- Bright trim for the face of a toy's 46 mm idler wheel; two a vehicle, 200,000 a year.
- Datum: wheel axis, and heights outward from the wheel's middle plane, in mm.
- The wheel's face is a dish with six spokes, 60 degrees apart. Their faces rise as a cone from height 3.9 at radius 9 to height 14 at radius 16.
- The hub inside has a radius of 7.4 and must stay visible.
- Three blind holes, parallel to the axis, lie on every second spoke at radius 12.9. They taper from 2.34 across at the spoke's face to 2.22 at the floor. Their floors are at height 3.8.
- The rim's outer edge is at height 17; nothing may stand beyond it.
- No working load, but the wheel turns at about 1,600 rpm and scrapes along walls.
- It must not come loose in a child's hands.

A separate moulding in coloured ABS gives a crisp star without masking and painting the wheel. ABS also cements well to an ABS wheel, and cement is what holds it.

The star has six lobes, one on each spoke, reaching a radius of about 15 mm. Its back follows the cone, so it lies flat on the spokes. It is 2.3 mm thick along the axis, which is about 1.3 mm square to the steep cone. A star-shaped opening leaves the hub in view.

The top is cut off at height 13.7, more than 3 mm below the rim's edge, so the rim takes the scraping.

Three pegs, which taper from 2.22 mm across at the star's back to 2.11 mm at the tip, go into the wheel's holes with 0.12 mm of play. They set the star's angle and give the cement walls to hold in shear. They stop 0.5 mm short of the holes' floors, so that surplus cement has somewhere to go and the star still seats on its cone.

The model, in build123d:

```python
"""Idler star. DISH, STAR_OUT, STAR_IN, STAR_TIP and STAR_PEG_R are sizes for the vehicle's larger drive wheel, 32 in radius; the functions bring them to the idler's size."""

import math
from build123d import *

DRIVE_R = 32
IDLER_R = 23
SPOKES = 6
DISH = [(12.5, 0), (22.3, 14), (30, 16.2)]  # cone and spoke tops
STAR_OUT = [(20.6, 3.8), (15, 0)]  # a lobe's corner; the radius of the notch
STAR_IN = [(15.7, 2.7), (12.9, 0)]
STAR_T, STAR_TIP, STAR_TIP_T = 2.3, 11.6, 1.4
STAR_PEG_R = 18
STAR_PEG_D = 2.3
STAR_PEG_END = 0.4


def polar(r, angle, about=(0, 0)):
    return about[0] + r * math.cos(math.radians(angle)), about[1] + r * math.sin(math.radians(angle))


def corners(points):
    """Each corner with its radius and the directions in and out."""
    spots = [Vector(p[0], p[1]) for p in points]
    for k, p in enumerate(points):
        yield spots[k], (p[2] if len(p) > 2 else 0), (spots[k] - spots[k - 1]).normalized(), (spots[(k + 1) % len(spots)] - spots[k]).normalized()


def grown(points, by):
    """The outline moved outward."""
    hand = math.copysign(1, sum(a[0] * b[1] - a[1] * b[0] for a, b in zip(points, [*points[1:], points[0]])))
    out = []
    for at, r, a, b in corners(points):
        to = at + Vector(a.Y + b.Y, -a.X - b.X) * (hand * by / (1 + a.dot(b)))
        out.append((to.X, to.Y, r and max(r + by * math.copysign(1, hand * a.cross(b).Z), 0.4)))
    return out


def outline(points):
    """A closed wire through corners (x, y) or (x, y, radius)."""
    ends, edges = [], []
    for at, r, a, b in corners(points):
        turn = math.acos(max(-1, min(1, a.dot(b))))
        reach = r * math.tan(turn / 2)
        ends.append((at - a * reach, at + (b - a).normalized() * (r / math.cos(turn / 2) - r) if reach else None, at + b * reach))
    for (start, middle, end), after in zip(ends, [*ends[1:], ends[0]]):
        if middle is not None:
            edges.append(Edge.make_three_point_arc(start, middle, end))
        edges.append(Edge.make_line(end, after[0]))
    return Wire(edges)


def block(shape, z0, z1, lean=1, grow=0, plane=Plane.XY):
    """An outline at z0, extruded to z1 with its sides leaning in by the draft angle."""
    way = plane.z_dir * math.copysign(1, z1 - z0)
    with BuildPart() as feature:
        with BuildSketch(plane.offset(z0)):
            add(Face(shape if isinstance(shape, Wire) else outline(grown(shape, grow))))
        extrude(amount=abs(z1 - z0), dir=way)
        if lean:
            draft([f for f in feature.faces() if abs(f.normal_at().dot(way)) < 0.5], Plane(plane.offset(z0).origin, z_dir=way), lean)
    return feature.solid()


def peg(at, d, z0, z1, lean=0.5, plane=Plane.XY):
    """A round boss or core pin: d across at z0, tapering toward z1."""
    foot = Plane(plane.from_local_coords((at[0], at[1], z0)), z_dir=plane.z_dir * (z1 - z0))
    high = abs(z1 - z0)
    return Solid.make_cone(d / 2, d / 2 - high * math.tan(math.radians(lean)), high, foot) if lean else Solid.make_cylinder(d / 2, high, foot)


def turned(profile):
    """A profile of (radius, z) revolved about z."""
    with BuildPart() as feature:
        with BuildSketch(Plane.XZ):
            add(Face(outline(profile)))
        revolve(axis=Axis.Z)
    return feature.solid()


def dish_z(k, z=0.0):
    """A height in the drive wheel's dish, in the dish of a wheel k times its size."""
    return z + (DISH[1][1] - z) * (1 - k)


def dish(k, sink=0.0):
    """The room over a wheel's cone and spokes; k scales the radii."""
    (r0, z0), (r1, z1), (r2, z2) = ((r * k, max(z, dish_z(k))) for r, z in DISH)
    return turned([(0, z0 - sink), (r0 + 0.55 * sink, z0 - sink), (r1 + 0.55 * sink, z1 - sink), (r2 + 3, z2 + 0.4 - sink), (r2 + 3, 25), (0, 25)])


def star_outline(lobe, k):
    (r, half), (notch, _) = lobe
    swing = math.degrees(math.atan2(half, r))
    reach = math.hypot(r, half) * k
    return [p for n in range(SPOKES) for p in ((*polar(reach, 60 * n - swing), 1.5), (*polar(reach, 60 * n + swing), 1.5), (*polar(notch * k, 60 * n + 30), 0.8))]


def star_pegs(k, end, play=0.0):
    return [peg(polar(STAR_PEG_R * k, 60 + 120 * n), STAR_PEG_D + play, dish_z(k, STAR_TIP) + 1, end, 0.6) for n in range(3)]


def star_window(k, grow=0.0):
    """The opening round the hub; it narrows upward, so that the star's inner edge is blunt."""
    return block(star_outline(STAR_IN, k), dish_z(k) - 0.2, dish_z(k, 9), 7, 0.6 * k + grow)


radius = IDLER_R

k = radius / DRIVE_R
with BuildPart() as part:
    add(block(star_outline(STAR_OUT, k), 0.3, dish_z(k, STAR_TIP) + STAR_TIP_T, 1))
    add(star_window(k), mode=Mode.SUBTRACT)
    add(dish(k), mode=Mode.INTERSECT)
    add(star_pegs(k, dish_z(k) + STAR_PEG_END))
    add(dish(k).translate((0, 0, STAR_T)), mode=Mode.SUBTRACT)

result = part.part
```
